Please design the lid that shuts the rear of a contact carrier in a moulded power connector. Its main job is to keep out plastic injected behind it at about 10 MPa.

Datum: the carrier's flat rear face, 26.6 x 19.2 mm with 2.8 mm corners. The carrier is of V0 glass-filled PBT. Three contacts pass through, with axes at y, z = (0, 4), (-6.5, -4) and (6.5, -4). Each is a U of 0.8 mm strip, 4 mm across z and 2.4 inside. Its back lies 5 mm from the axis, towards -y on the top one and towards the middle on the others. Ahead of the datum the U is 7.5 mm high from its back, in a cell that reaches 8.7 mm. Behind the datum it is 4.8 mm high.

The lid must slide on over these tails and stop each contact moving back under 17 N. Wires are crimped from 3.5 mm behind the datum. Two pockets of 3.6 x 5 mm with 1.5 mm corners, at (±8.2, 3.7), are free for location. Quantity: 300,000 a year.

A flat lid with three plain holes would leave each U open inside, and melt would run up it into the springs. So each window is itself a U, 1 mm wide, with 0.05 mm of play outside the strip. The plate carries on inside the U, and a tongue runs 2.5 mm forward from it to plug the trough, again with 0.05 mm a side. First mouldings must prove that this stops the melt.

Melt presses on the plate within each U, about 8 mm², with some 80 N. That piece is joined to the rest on one side only, so the tongue reaches 8.5 mm from the contact's back, almost to the cell's far wall, and stiffens the joint.

The plate is 2 mm thick and clears the crimps by 1.5 mm. Its front face stops the step in each contact. Two pegs, 0.1 mm slack a side, locate it for ultrasonic welding; they and the tongues have 0.4 mm chamfers to lead in. A flat front face would spread the weld's energy and fuse only in patches, so it has an energy director: a ridge 0.5 mm high and 1 mm wide at the foot, all round and centred 1.3 mm in from the edge. The ridge melts as the lid is pressed home. Glass-filled PBT matches the carrier it welds to, and moulds with a straight pull.

The part in CadQuery (millimetres):

```python
"""Connector cap. It keeps the melt out of the contacts' cells, and stops each contact moving back.

x runs backwards, and the datum, the carrier's rear face, lies at x = 24; y and z start at the middle of that face.
"""

import cadquery as cq

POLE_PITCH, EARTH_OFFSET = 13, 8
LEAD_IN = 0.4
POLES = [(0, EARTH_OFFSET / 2), (-POLE_PITCH / 2, -EARTH_OFFSET / 2), (POLE_PITCH / 2, -EARTH_OFFSET / 2)]  # y, z of earth, line, neutral
STRIP = 0.8
BEND_R = 0.8
CHANNEL_W = 2.4
BACK = 5
WING_H = 4.8
TROUGH_T = CHANNEL_W + 2 * STRIP
CONTACT_SIDES = [1, -1, 1]  # the way in y that each trough opens
CONTACT_PLACES = [cq.Location((0, y, z), (1, 0, 0), 90 - 90 * side) for (y, z), side in zip(POLES, CONTACT_SIDES)]
PLATE_T = 2
RIM_W = 0.8
SEAT_X = 24
SEAT_R = 2
CONNECTOR_SEAT = (25, 17.6)
CORINGS = [((8.2, 3.7), (3.6, 5, 1.5)), ((3.5, -4), (4.2, 3, 1.2))]  # place and size, on each side; the first takes a peg of the cap
PLAY, TONGUE_L, PEG_L = 0.05, 2.5, 1.5  # the play a side round a contact is too fine for the melt
WINDOW_W, TONGUE_H = 1, 8.5  # a window's width across the strip; a tongue reaches from the contact's back almost to its cell's far wall
RIDGE_W, RIDGE_H, CREST_W = 1, 0.5, 0.1  # the energy director's width at the foot, height, and width at the crest


def rim(x, seat, length):
    """The lid's plate, with the outline of the carrier's rear face."""
    return (
        cq.Workplane("YZ", origin=(x, 0, 0))
        .rect(seat[0] + 2 * RIM_W, seat[1] + 2 * RIM_W)
        .extrude(length)
        .edges("|X")
        .fillet(SEAT_R + RIM_W)
    )


def energy_director():
    """A ridge all round the front face, over the carrier's wall. It is drawn as moulded, and melts in the weld."""
    outer, inner = [
        cq.Workplane("YZ", origin=(SEAT_X, 0, 0))
        .rect(*[size - 2 * inset for size in CONNECTOR_SEAT])
        .extrude(-RIDGE_H)
        .edges("|X")
        .fillet(SEAT_R - inset)
        for inset in (0, RIDGE_W)
    ]
    return outer.cut(inner).faces("<X").edges().chamfer((RIDGE_W - CREST_W) / 2)


def cap_windows():
    """Each is a U that passes a contact's open crimp wings, then hugs its trough; the plate within the U backs the tongue against the melt."""
    window = channel(SEAT_X, PLATE_T, WING_H + PLAY, -PLAY).cut(channel(SEAT_X, PLATE_T, TONGUE_H, WINDOW_W - PLAY))
    return [window.val().moved(place) for place in CONTACT_PLACES]


def cap_outside():
    """A plate with its energy director; a tongue plugs each contact's trough, and two pegs enter the carrier's corings."""
    (y, z), peg = CORINGS[0]
    peg_w, peg_h, peg_r = [size - 4 * PLAY for size in peg]
    pegs = (
        cq.Workplane("YZ", origin=(SEAT_X, 0, 0))
        .pushPoints([(y, z), (-y, z)])
        .rect(peg_w, peg_h)
        .extrude(-PEG_L)
        .edges("|X")
        .fillet(peg_r)
        .faces("<X")
        .edges()
        .chamfer(LEAD_IN)
    )
    tongue = (
        channel(SEAT_X - TONGUE_L, TONGUE_L, TONGUE_H, STRIP + PLAY)
        .faces("<X")
        .edges()
        .chamfer(LEAD_IN)
    )
    body = rim(SEAT_X, CONNECTOR_SEAT, PLATE_T).union(energy_director()).union(pegs)
    for place in CONTACT_PLACES:
        body = body.union(cq.Workplane(obj=tongue.val().moved(place)))
    return body


def channel(x, length, height, inset=0):
    """A length of the contact's trough, from its back up to that height."""
    return (
        cq.Workplane("XY", origin=(x, inset - BACK, 0))
        .box(length, height - inset, TROUGH_T - 2 * inset, centered=(False, False, True))
        .edges("|X and <Y")
        .fillet(BEND_R + STRIP - inset)
    )


result = cap_outside()
for window in cap_windows():
    result = result.cut(cq.Workplane(obj=window))
```
